This is the middle link of a robot arm, 305 mm between two upright axes. Heights are from its underside.

Inner axis: it sits on a turning flange, 80 mm across, with a 58 pilot 3 high, five M4 threads on a 70 circle and a 3 mm dowel. A still pulley, 55 across, comes up through the middle.

Outer axis: it holds the outer ring of an 80 x 13 bearing, lower face at 41, clamped from above by a collar with eight M4 screws on a 92 circle. A post's bridge, 36 x 96, bolts up against a face at 17, with four M4 screws on 22 x 84.

A 15 mm belt joins both axes at mid height 29. Its idler stands on an M6 screw at 77.5 along, 19.1 aside. Above belt and inner pulley lies a cable coil of 41 mm radius. The cable's plug and the vacuum tube's union lie on the inner floor, in a clip with an M3 screw at 194 along, 17.5 aside, on the idler's side.

Bending is 24 N·m at most. Belt and cables must be enclosed yet reachable. 200 a year.

The inner end is best opened from above, for idler and coil, and the outer end from below, for pulley and bridge. So I mill the link from solid 6061, with one pocket from each side. They overlap between 200 and 222 mm, where the belt passes from one to the other.

The outline is 113 wide, which leaves 16.5 mm of metal round the bearing, and 55 high. In the overlap only two 5 mm walls carry load, about 49 mm high below the lid recesses. Even the full 24 N·m gives 24,000 x 24.5 / 97,600 = 6 MPa there.

The inner floor is 5 mm thick, with a 58 bore for the pilot, countersunk holes and the dowel's hole. A 5 mm pad under the idler doubles its thread to 10 mm. A ledge at 40 mm carries a shelf, which parts the coil from the belt.

Lids sink into 3 mm recesses on both sides. Deep corners are 8.5 mm, for a stout cutter.

CAD program (build123d, mm):

```python
"""Second link."""

import math
from types import SimpleNamespace as Sizes
from build123d import *

PITCH = {2.5: 0.45, 3: 0.5, 4: 0.7, 5: 0.8, 6: 1, 8: 1.25}  # ISO 261 coarse
CLEAR = {2.5: 2.9, 3: 3.4, 4: 4.5, 5: 5.5, 6: 6.6, 8: 9, 10: 11}  # ISO 273 medium
SINK = 2.24  # ISO 10642 head, times the thread
DOWEL_SEAT = 3.1
EDGE = 0.5  # usual chamfer and lead-in
CORNER = 8.5  # inside corners of deep pockets
LID = 3.04
HTD5 = Sizes(pitch=5, land=0.57, back=1.1, groove=3, tip=0.55)
LINK_WALL = 5
LID_RIM = 1.5
LINK_2 = Sizes(length=305, r0=56.5, r1=56.5, z=685, h=55, floor=5, lid=236, pocket=222, under=200, inset=7, screws=(35, 227), collar=105, ledge=38, way=33)
LINK_3 = Sizes(length=125, r0=52.5, r1=48, z=750, h=33, floor=5, lid=78, pocket=66, under=42, inset=7, screws=(18, 68))
WIDE_IDLER = Sizes(bearing=(15, 32, 9), shoulder=19, foot=24, m=6)
THROW = 2.5  # takes up 1 of belt or more, either way
BELT_2 = Sizes(z=29, form=HTD5, width=15, teeth=(32, 32), roller=WIDE_IDLER, idler=(75, 19.1), rings=2, pad=5, screw=40, stock=775)  # bears 270 N; carries 177 N at the 22 N m of the arm's drive
COLLAR_PCD = 92
ELBOW_BEARING = Sizes(bore=50, od=80, h=13, pitch=64.3, roller=4.9)  # bears a tilt of 672 N m; the joint at the inner axis has the same bearing, and carries 24
ELBOW_SEAT, CEILING, BELT_ROOM = 14, 17, 33
OUTER_SHOULDER = 72
SPINDLE_PCD = 70
SPINDLE_PILOT = 58
POST_BORE = 16
ELBOW_COIL = (25, 25, 22, 24, 34, 35, 34, 41)
SHELF_2 = Sizes(z=40, t=3, end=106, post=(99, -40), bore=POST_BORE, bush=25.5, hand=-1, coil=ELBOW_COIL, heading=0, clip=99, edge=112)
SHELF_LEDGE = 2
COIL_CLIP = Sizes(length=7, width=8, h=8.3, lug=2)
COUPLING, ARM_CLIP = Sizes(d=9, length=28, pitch=10, at=(194, 32)), Sizes(length=10, width=22, h=11, lug=3)  # the cable's round plug and the tube's union, side by side, and the clip that holds them on the floor
UP, DOWN = (Align.CENTER, Align.CENTER, Align.MIN), (Align.CENTER, Align.CENTER, Align.MAX)
WAYS = {"+X": (1, 0, 0), "-X": (-1, 0, 0), "+Y": (0, 1, 0), "-Y": (0, -1, 0), "+Z": (0, 0, 1), "-Z": (0, 0, -1)}


def ring(pcd, count, start=0, x=0, y=0):
    turns = [math.radians(start + 360 * k / count) for k in range(count)]
    return [(x + pcd / 2 * math.cos(t), y + pcd / 2 * math.sin(t)) for t in turns]


def grid(a, b, x=0, y=0):
    return [(x + i * a / 2, y + j * b / 2) for i in (-1, 1) for j in (-1, 1)]


def pair(points):
    """Points (x, y) on both sides of the middle plane."""
    return [(x, s * y) for s in (-1, 1) for x, y in points]


def on(face, level, points, z0=0):
    """Places on a face, their z pointing out of it. Points hold the other two coordinates; z0 is the height of the piece's origin."""
    spots = [{"X": (level, a, b - z0), "Y": (a, level, b - z0), "Z": (a, b, level - z0)}[face[1]] for a, b in points]
    return [Location(Plane(p, x_dir=(0, 1, 0) if face[1] == "X" else (1, 0, 0), z_dir=WAYS[face])) for p in spots]


def drilled(spots, d, depth):
    with Locations(*spots):
        Cylinder(d / 2, depth, align=DOWN, mode=Mode.SUBTRACT)


def tapped(spots, m, depth):
    """A blind thread; the tap drill goes three pitches deeper."""
    drilled(spots, m, depth)
    drilled(spots, round(m - PITCH[m], 1), depth + 3 * PITCH[m])


def countersunk(spots, m, depth):
    drilled(spots, CLEAR[m], depth)
    with Locations(*spots):
        Cone(m / 2, SINK * m / 2, (SINK - 1) * m / 2, align=DOWN, mode=Mode.SUBTRACT)


def rounded(x, y, r=0):
    """A rectangle between two x and two y, with round corners."""
    with BuildSketch() as plan:
        Rectangle(abs(x[1] - x[0]), abs(y[1] - y[0]))
        if r:
            fillet(plan.vertices(), r)
    return Pos(sum(x) / 2, sum(y) / 2) * plan.sketch


def contour(profile):
    """The corners (radius, z) of a turned profile, given as (diameter, z) or (diameter, z, chamfer)."""
    corners, points = [Vector(p[0] / 2, p[1]) for p in profile], []
    for k, (p, corner) in enumerate(zip(profile, corners)):
        sides = (corners[k - 1], corners[(k + 1) % len(corners)])
        points += [corner + (s - corner).normalized() * p[2] for s in sides] if len(p) > 2 else [corner]
    return [(p.X, p.Y) for p in points]


def turned(profile):
    """The half section of a turned piece about z."""
    return Face(Wire.make_polygon([(r, 0, z) for r, z in contour(profile)]))


SPINDLE_SCREWS, DOWEL, COLLAR_SCREWS = ring(SPINDLE_PCD, 5), ring(SPINDLE_PCD, 1, 180), ring(COLLAR_PCD, 8, 22.5)  # five leave the belt's runs clear


def link_outline(link, inset=0, start=-100, end=500, bosses=(), corner=CORNER):
    """The link's plan, drawn in by inset, cut off at start and end, and dented by screw bosses."""
    r0, r1 = link.r0 - inset, link.r1 - inset
    s = (r0 - r1) / link.length
    c = math.sqrt(1 - s * s)
    a, b = (r0 * s, r0 * c), (link.length + r1 * s, r1 * c)
    boss_r = link.inset - LINK_WALL + 4.5
    with BuildSketch() as plan:
        with BuildLine():
            ThreePointArc(a, (-r0, 0), (a[0], -a[1]))
            Line((a[0], -a[1]), (b[0], -b[1]))
            ThreePointArc((b[0], -b[1]), (link.length + r1, 0), b)
            Line(b, a)
        make_face()
        add(rounded((start, end), (-100, 100)), mode=Mode.INTERSECT)
        if bosses:
            with Locations(*bosses):
                Circle(boss_r, mode=Mode.SUBTRACT)
        sharp = [v for v in plan.vertices() if min(abs(v.X - start), abs(v.X - end)) < 0.001
                 or any(abs(math.dist((v.X, v.Y), p) - boss_r) < 0.001 and abs(v.Y - p[1]) > 0.001 for p in bosses if p[1] == 0)
                 or any(abs(math.dist((v.X, v.Y), p) - boss_r) < 0.001 and abs(v.Y - p[1]) < 1 for p in bosses if p[1])]
        if sharp:
            fillet(sharp, corner)
    return plan.sketch


def edge_points(link, xs, inset):
    return pair([(x, link.r0 + (link.r1 - link.r0) * x / link.length - inset) for x in xs])


def lid_screws(link):
    return edge_points(link, link.screws, link.inset)


def under_screws(link, inset=None):
    inset = inset or link.inset
    if link is LINK_3:
        return edge_points(link, (link.length - 52, link.length - 20), inset)
    return edge_points(link, [link.length - 65], inset) + [(link.length + link.r1 - inset, 0)]


def shelf_seat(link):
    """Leaves a ledge round the link's inner end."""
    return link_outline(link, LINK_WALL - SHELF_LEDGE, end=-LINK_WALL)


def top_pocket(link, end):
    return link_outline(link, LINK_WALL, end=end, bosses=edge_points(link, link.screws[:1], LINK_WALL))


def way_out(shelf, along):
    """A place on the straight that leaves a coil."""
    return Rot(0, 0, shelf.heading) * Pos(along, -shelf.hand * shelf.coil[-1], shelf.z + shelf.t)


def lug_y(clip):
    return -clip.width / 2 - 3.5


def shelf_posts(shelf):
    """The first stands under the lug of the coil's clip."""
    return [tuple((way_out(shelf, shelf.clip) * Pos(0, lug_y(COIL_CLIP))).position)[:2], shelf.post]


def link_shell(link, belt, shelf, ceiling):
    """A link pocketed from above at its inner end and from below at its outer end; the belt passes where the pockets meet."""
    with BuildPart() as shell:
        extrude(link_outline(link), link.h)
        chamfer(shell.edges().group_by(Axis.Z)[-1] + shell.edges().group_by(Axis.Z)[0], EDGE)
        extrude(Pos(0, 0, link.h - LID) * link_outline(link, LID_RIM, end=link.lid), LID, mode=Mode.SUBTRACT)
        extrude(Pos(0, 0, link.floor) * top_pocket(link, link.pocket), link.h, mode=Mode.SUBTRACT)
        extrude(Pos(0, 0, shelf.z) * shelf_seat(link), link.h, mode=Mode.SUBTRACT)
        if belt.pad:  # more thread for the idler's screw
            with Locations((*belt.idler, link.floor)):
                Cylinder(belt.roller.foot / 2 + THROW, belt.pad, align=UP)
        extrude(link_outline(link, LID_RIM, start=link.under - LID_RIM), LID, mode=Mode.SUBTRACT)
        extrude(link_outline(link, LINK_WALL, start=link.under, bosses=under_screws(link, LINK_WALL)), ceiling, mode=Mode.SUBTRACT)
        tapped(on("+Z", link.h - LID, lid_screws(link)) + on("-Z", LID, under_screws(link)), 3, 6.5)
        drilled(on("-Z", 0, [(belt.idler[0] + THROW, belt.idler[1])]), belt.roller.m, link.floor + belt.pad)
        drilled(on("-Z", 0, shelf_posts(shelf)), 3, link.floor)
    return shell.part


BRIDGE_HOLES = grid(22, 84)
ARM_CLIP_SCREW = [(COUPLING.at[0], COUPLING.at[1] + lug_y(ARM_CLIP))]


def elbow_end(link):
    """The belt's room, the bearing bore and the threads at a link's elbow."""
    x, top = link.length, link.h
    with BuildSketch() as room:
        with Locations((x, 0)):
            Circle(BELT_ROOM)
        Polygon((link.under, -link.way), (x, -BELT_ROOM), (x, BELT_ROOM), (link.under, link.way), align=None)
        fillet(room.vertices().group_by(Axis.X)[0], CORNER)
    extrude(room.sketch, top - CEILING, dir=(0, 0, 1), mode=Mode.SUBTRACT)
    bore = [(0, -CEILING), (OUTER_SHOULDER, -CEILING), (OUTER_SHOULDER, -ELBOW_SEAT), (ELBOW_BEARING.od, -ELBOW_SEAT), (ELBOW_BEARING.od, -EDGE), (ELBOW_BEARING.od + 2 * EDGE, 0), (0, 0)]
    revolve(Pos(x, 0, top) * turned(bore), Axis((x, 0, 0), (0, 0, 1)), mode=Mode.SUBTRACT)
    tapped(on("+Z", top, [(x + u, v) for u, v in COLLAR_SCREWS]), 4, 10)
    tapped(on("-Z", top - link.ledge, [(x + u, v) for u, v in BRIDGE_HOLES]), 4, 9)


def spindle_end(link):
    """Pilot, screws and dowel for the spindle that carries a link; the pilot's bore passes over the still pulley."""
    drilled(on("+Z", link.floor, [(0, 0)]), SPINDLE_PILOT, link.floor)
    countersunk(on("+Z", link.floor, SPINDLE_SCREWS), 4, link.floor)
    drilled(on("+Z", link.floor, DOWEL), DOWEL_SEAT, link.floor)


with BuildPart() as link:
    add(link_shell(LINK_2, BELT_2, SHELF_2, LINK_2.h - LINK_2.ledge))
    elbow_end(LINK_2)
    spindle_end(LINK_2)
    drilled(on("-Z", 0, ARM_CLIP_SCREW), 3, LINK_2.floor)

result = link.part
```
